A drone's nose camera is aimed by finger, from level to 45° down, and must stay where it is put. Design its carrier. Datum: the tilt axis at mid-width, x along that axis, y up, z out toward the lens, mm.

The camera module is a barrel 6 across and 8 long, glued in. Its front ring, 7.2 across, seats at z 4.4. A flat flex 6 wide and 0.2 thick leaves its back; the flex's far end is 12.5 wide and already fitted.

The shells offer a pair of 2.6 holes on the axis, out to x ±6. Around each, a face at x ±4.8 takes an O-ring of 2.4 bore and 0.7 cord, for friction. The window is 9 wide and 12.4 high. In the level position a rib 3.2 to 4.2 behind the axis supports the underside at y -5.2. At 45° down the carrier's top meets a bevel behind the window's top edge, which lies parallel to it and 5.2 from the axis, and stops there.

Quantity: 100,000 a year, without side actions.

Tilt friction comes from the two O-rings, so the body's width sets it. At 8.5 mm wide, each ring has 0.55 mm for its 0.7 mm cord, a squeeze of 21%. The stub pins are 2.4 mm across and reach 1.6 mm out, into the shells' holes.

The body is 10.4 mm high, which leaves 1 mm in the window above and below, and it rests on the level stop. Its front is curved, with an 8 mm boss behind the lens ring.

The flex's end is wider than the barrel's bore and cannot be threaded through. A 1 mm slit along the underside lets the neck of the flex in edgewise. The module is then turned upright and slid back into its 6.04 mm bore.

It is moulded in ABS, drawn along the lens. The tool parts flat through the pins' axis, and bore and slit are narrowest there and widen both ways. So each half of the tool pulls straight out, and no slide is needed.

The part in build123d (millimetres):

```python
"""Camera holder."""

from math import radians, tan
from build123d import *

DRAFT = 1  # degrees, on walls
RIB_DRAFT = 0.6  # degrees, on ribs, bosses and core pins
HOLDER_W, HOLDER_H, HOLDER_FRONT, HOLDER_FACE_R, HOLDER_BACK = 8.5, 10.4, 3.1, 17, 4.5
LENS_BOSS_D = 8
LENS_BOSS_AT = 4.4
MODULE_D = 6
FLEX_SLIT = 1  # along the holder's underside; the flex, whose end is wider than the bore, is laid in through it
CAMERA_PIN_D, CAMERA_PIN_L = 2.4, 1.6


def lean(height, draft=DRAFT):
    return abs(height) * tan(radians(draft))


def post(x, y, d, tip, root):
    """A round boss or core pin, d across at its tip and wider toward its root."""
    plane = Plane((x, y, tip), z_dir=(0, 0, root - tip))
    return Solid.make_cone(d / 2, d / 2 + lean(root - tip, RIB_DRAFT), abs(root - tip), plane)


def rib(xs, ys, tip, root):
    """A rib or pocket that spans xs and ys at its tip and is wider toward its root."""
    grow = 2 * lean(root - tip, RIB_DRAFT)
    with BuildPart() as block:
        with BuildSketch(Plane((sum(xs) / 2, sum(ys) / 2, root), x_dir=(1, 0, 0), z_dir=(0, 0, tip - root))):
            Rectangle(abs(xs[1] - xs[0]) + grow, abs(ys[1] - ys[0]) + grow)
        extrude(amount=abs(root - tip), taper=RIB_DRAFT)
    return block.part


with BuildPart() as holder:
    with BuildSketch():
        Rectangle(HOLDER_W, HOLDER_H)
    extrude(amount=HOLDER_FRONT + 1, taper=DRAFT)
    with Locations((0, 0, HOLDER_FRONT - HOLDER_FACE_R)):
        Cylinder(HOLDER_FACE_R, HOLDER_W + 1, rotation=(0, 90, 0), mode=Mode.INTERSECT)
    with BuildSketch(Plane.XY.reverse()):
        Rectangle(HOLDER_W, HOLDER_H)
    extrude(amount=HOLDER_BACK, taper=RIB_DRAFT)
    add(post(0, 0, LENS_BOSS_D, LENS_BOSS_AT, 1))
    chamfer(holder.edges().group_by(Axis.Z)[-1], 0.15)
    # tilt pins, the module's bore and the slit for its flex, both narrowest at the pins
    Cylinder(CAMERA_PIN_D / 2, HOLDER_W + 2 * CAMERA_PIN_L, rotation=(0, 90, 0))
    for end in (LENS_BOSS_AT, -HOLDER_BACK):
        add([post(0, 0, MODULE_D + 0.04, 0, end), rib((-FLEX_SLIT / 2, FLEX_SLIT / 2), (-HOLDER_H, 0), 0, end)], mode=Mode.SUBTRACT)

result = holder.part
```
